- Connects two neighbouring resistor elements in series or parallel.
- Terminals: two parallel M5 screws, 40 mm apart, side by side. The faces to be joined lie in one plane, and 10 mm washers clamp the part at each screw.
- Current: up to 6.8 A without time limit.
- An earthed plane lies 15 mm in front of the screws' axes; keep at least 8 mm of air to it.
- The screws also clamp resistance wire that runs at up to 350 °C.
- It comes off whenever an element is changed, and goes back on.
- Yearly need: 12,000.

Plastic insulation would burn beside the hot wire, so the link is bare. Soft copper wire of 2.2 mm carries 6.8 A at 6.8/3.8 = 1.8 A/mm². A wire former makes it complete, without cutting lugs or crimping.

It is flat: one straight leg with an eye at each end, both curled to the same side. The leg passes 3.75 mm in front of the screw axes. With half the wire's thickness the link reaches 4.85 mm forward, so 10.1 mm of air remains to the earthed plane.

Each eye has a 5.3 mm bore for the M5 screw. It is bent as a U and closed by a second bend, so copper lies under the washer on all sides but for a gap of about 1 mm. The eye is 0.7 mm longer than it is wide, toward the other eye. With 5 mm screws, the link so takes a spacing from 38.3 to 40.3 mm: the extra length helps where the screws stand too close, not where they stand too far apart.

CAD program (CadQuery, mm):

```python
"""Link. Drawn upright, though the screws lie side by side in service: they run along X, the upper one through the origin, and the front is -Y."""

import cadquery as cq

PITCH = 40
COPPER_D = 2.2
EYE_BORE, EYE_PLAY, EYE_TIP = 5.3, 0.7, 1.5               # an eye is a U, closed by a second bend

d = COPPER_D
r = (EYE_BORE + COPPER_D) / 2

# The centre line of the formed wire, from the tip of the upper eye to the tip of the lower one
path = (
    cq.Workplane("YZ")
    .moveTo(-EYE_TIP, -r - EYE_PLAY)
    .lineTo(0, -r - EYE_PLAY)
    .tangentArcPoint((r, -EYE_PLAY), relative=False)
    .lineTo(r, 0)
    .threePointArc((0, r), (-r, 0))
    .lineTo(-r, -PITCH)
    .threePointArc((0, -PITCH - r), (r, -PITCH))
    .lineTo(r, -PITCH + EYE_PLAY)
    .tangentArcPoint((0, -PITCH + r + EYE_PLAY), relative=False)
    .lineTo(-EYE_TIP, -PITCH + r + EYE_PLAY)
    .wire()
)

result = (
    cq.Workplane("ZX", origin=(0, -EYE_TIP, -r - EYE_PLAY))
    .circle(d / 2)
    .sweep(path)
)
```
